A salvage boat pushes stranded models with a foam-covered fork. The foam's open ends need a closure, which is also the first thing to touch the other boat.

What it fits:

- Foam tube, 32 mm outside with a 12.1 mm bore. Its end is rounded at 7 mm radius, which leaves a flat face 18 mm across.
- The metal core ends 45 mm inside. The foam over that length must stay free to squash.

What it meets:

- A steady push of 10 N, about 30 N in a knock from another boat, and about 75 N when the fork runs into the bank.
- Painted hulls, at any angle; it must not scratch them.
- Water and sun.

Two go on each boat, so 120 are needed a year.

The plug should spread the push into soft foam and show no edge to a painted hull. A turned mushroom shape in ABS does both with the corner above its rim rounded, and a plain round part needs no mould at 120 a year. Bare ABS does not stand the sun: it yellows and grows brittle. The crown therefore has a coat of UV-resistant paint; the stem stays bare for its bond. Hulls and the bank will rub that coat off the dome, so it must be renewed wherever bare ABS shows.

The crown is 18 mm across, the same as the foam's flat face, so it neither overhangs nor leaves the face bare. Its underside is a ring of about 140 mm², and a 10 N push puts 0.07 MPa on the foam. The bank's 75 N would put 0.54 MPa there for a moment, so the foam under the crown squashes deep and the stem's bond takes a share. The crown is 7 mm high: a straight rim of 1.25 mm, a rounding of 1 mm radius, then a dome of about 10 mm radius that meets a hull on a curve even when the boats are not in line. Without the rounding, the dome would meet the rim at a sharp corner, a turn of 27°, and a hull that comes in far askew could press on it once the foam beside it gives about 3 mm.

A stem, 12 mm in diameter and 10 mm long, is bonded in the bore. It leaves 35 mm of hollow foam between itself and the metal core, and that length absorbs the knock. A 0.8 mm chamfer helps the stem in.

The model, in build123d:

```python
"""Tip plug, turned from ABS. Its crown is painted against the sun; the stem stays bare for its bond."""

from build123d import *

TUBE_D = 12
PLUG_D, PLUG_H, PLUG_STEM, PLUG_STEM_D, PLUG_CHAMFER = 18, 7, 10, TUBE_D, 0.8
PLUG_RIM = 1.5
PLUG_RIM_R = 1  # rounds the corner between rim and dome, for painted hulls
PLUG_R = ((PLUG_D / 2) ** 2 + (PLUG_H - PLUG_RIM) ** 2) / (2 * (PLUG_H - PLUG_RIM))

with BuildPart() as plug:
    with BuildSketch(Plane.XZ) as half:
        with BuildLine():
            Polyline((0, PLUG_H), (0, -PLUG_STEM), (PLUG_STEM_D / 2 - PLUG_CHAMFER, -PLUG_STEM), (PLUG_STEM_D / 2, PLUG_CHAMFER - PLUG_STEM),
                     (PLUG_STEM_D / 2, 0), (PLUG_D / 2, 0), (PLUG_D / 2, PLUG_RIM))
            RadiusArc((PLUG_D / 2, PLUG_RIM), (0, PLUG_H), -PLUG_R)
        make_face()
        fillet(half.vertices().group_by(Axis.X)[-1].sort_by(Axis.Y)[-1], PLUG_RIM_R)
    revolve(axis=Axis.Z)

result = plug.part
```
